- Ends the front of a servo motor's rotor and gives the balancing machine metal to take away.
- It sits on a steel shaft collar, 39 mm across and 8 mm long, against the rotor's core.
- The core is 80 mm across and carries magnets out to 88 mm, whose ends face this part. It must not draw off their field.
- Stationary insulation round it has a bore of 90.4 mm.
- The rotor weighs about 5.4 kg, turns at up to 5,000 rpm and may reach 140 °C.
- The imbalance left in this plane must be 12 g·mm or less.
- 6,000 a year.

A steel ring beside the magnets would short part of their field, so I choose aluminium, 6061-T6, turned from bar.

The ring uses the collar's whole 8 mm length. Its outside is 86 mm, which stays 2.2 mm clear of the insulation all round and puts metal far out, where little has to go. A hole 5 mm wide and 5 mm deep at a radius of 38 mm takes off 0.27 g, or 10 g·mm, so correction is fine enough.

Heat sets the bore. Aluminium outgrows the steel collar by about 0.055 mm between 20 and 140 °C. I bore it to 38.9 H7, which makes it 0.06 to 0.1 mm tight when cold, so even the loosest ring is still just tight on the hottest rotor. A wider tolerance would let some rings slip. All edges have 0.6 mm chamfers, which also lead the ring onto the collar.

The model, in OpenSCAD:

```openscad
// Front balance ring. The holes that balancing drills in its face differ from rotor to rotor and aren't drawn

$fn = 192;

ring_d = 86;
ring_t = 8;
ring_fit = 0.1;
shoulder_d = 39;

// A turned ring with all four edges chamfered.
module turned_ring(bore, outside, length, edge) {
    r_in = bore / 2;
    r_out = outside / 2;
    rotate_extrude()
        polygon([
            [r_in + edge, 0], [r_out - edge, 0],
            [r_out, edge], [r_out, length - edge],
            [r_out - edge, length], [r_in + edge, length],
            [r_in, length - edge], [r_in, edge]
        ]);
}

turned_ring(shoulder_d - ring_fit, ring_d, ring_t, 0.6);
```
